- Takes charging current, up to 1.5 A, from a fixed pin when a robotic mower drives into its station.
- Datum: the axis of an M3 screw in a brass insert, flush with a flat plastic face. x runs forward, z up. The face ends at x 31.
- Two low ribs, 30.4 mm apart, flank the screw.
- The pin is 6 mm thick and level, with its axis at z 9. It comes from ahead and ends at x 30, with full diameter from x 34. It may arrive 12 mm off to either side and 3 mm high.
- A second contact sits 40 mm to the side; leave at least 8 mm between the two.
- In a bump the mower's shell can come back to x 55.
- The wheels can push with about 13 N for both contacts together.
- Rain and grass juice; 40,000 a year.

One strip of spring steel can be spring and contact at once. Stainless 301 stays springy in the wet, and is blanked and formed in one tool.

The leaf is 30 mm wide. A pin up to 15 mm off still touches it, and 10 mm remains to its neighbour. The ribs stop so wide a strip from turning on its single screw.

The drawn shape is the one under the pin, with its crest at x 38. Formed free, the ramp stands 8° steeper, so the pin bends the crest about 4.5 mm down. For 0.3 mm steel over 35 mm that takes 4 N, at about 300 MPa. If the pin comes 3 mm high, 1.5 mm of bend is left.

The front slopes down at about 36° to catch the pin. With friction, each leaf asks about 4 N of push, 8 N for two, within the 13 N available. Its tip ends at x 51, short of the shell.

CAD program (CadQuery, mm):

```python
"""Charging contact."""

import cadquery as cq

CONTACT_T = 0.3
CONTACT_W = 30
CONTACT_BEND = 2
CONTACT_PATH = [(-5, CONTACT_T / 2), (5, CONTACT_T / 2), (38, 6.1), (51, -3.2)]  # the front slope is flat enough for the wheels' grip to push it under the pin


def bent_strip(path, t, r, width):
    """A strip whose middle follows path in XZ, with bends of inside radius r."""
    points, sides, bends = [cq.Vector(*p) for p in path], ([], []), []
    for k, p in enumerate(points):
        a, b = ((points[j + 1] - points[j]).normalized() for j in (max(k - 1, 0), min(k, len(points) - 2)))
        for side, s in zip(sides, (1, -1)):
            q = p + cq.Vector(-a.y - b.y, a.x + b.x) * (s * t / 2 / (1 + a.dot(b)))
            side.append((q.x, q.y))
            if 0 < k < len(points) - 1:
                bends.append(((q.x, 0, q.y), r + t * (s * a.cross(b).z < 0)))
    strip = cq.Workplane("XZ").polyline(sides[0] + sides[1][::-1]).close().extrude(width / 2, both=True)
    for corner, radius in bends:
        strip = strip.edges("|Y").edges(cq.selectors.NearestToPointSelector(corner)).fillet(radius)
    return strip


hole = cq.Workplane("XY").circle(3.2 / 2).extrude(1, both=True)

result = bent_strip(CONTACT_PATH, CONTACT_T, CONTACT_BEND, CONTACT_W).cut(hole)
```
